A steel pipe passes through the 21 mm plywood head of a spring horse and serves as a hand or foot bar. This piece is fixed to the pipe and bears on one face of the head. Four M5 screws come through the head from a ring on the other face and pull on it, 17.5 mm from the pipe's axis. The pipe is nominally 21.3 mm across but may arrive at up to 21.8. A rubber collar, 45 mm wide inside, is stretched over the piece and hides it.

A 695 N foot at the pipe's end loads the joint with 88 Nm. The pipe must neither tilt, turn nor slide, in all weathers. Each horse has two bars, so the order is 400 a year.

To stop tilting, the pipe needs a wide, stiff foot on the plywood. I take a disc of 46 mm, which still lets the rubber collar stretch over it, and 5 mm thick. It is welded to the pipe, so S355 steel suits it. The 22 mm bore passes the largest pipe.

If the disc tips about its rim, the farthest screw is 40.5 mm away and carries about 1,300 N, or 92 MPa in an M5.

The screws need threads here, because nuts would not fit under the collar. The thread axes lie only 6.9 mm from the pipe's surface, too close for a tool holder. So the disc is laser cut, drilled and tapped while loose, then welded, and the threads are chased by hand afterwards. Disc and pipe are zinc plated together.

CAD program (OpenSCAD, mm):

```openscad
// Bar flange.

$fn = 96;

bar_hole = 22;  // in head, flange and ring; passes DN15 pipe at its largest, 21.8
flange_d = 46;
flange_t = 5;
flange_screw_d = 5;
flange_screw_r = 17.5;
flange_screws = 4;

eps = 0.01;

difference() {
    cylinder(d = flange_d, h = flange_t);

    translate([0, 0, -eps])
        cylinder(d = bar_hole, h = flange_t + 2 * eps);

    for (i = [0 : flange_screws - 1])
        rotate([0, 0, 90 + i * 360 / flange_screws])
            translate([flange_screw_r, 0, -eps])
                cylinder(d = flange_screw_d, h = flange_t + 2 * eps);
}
```
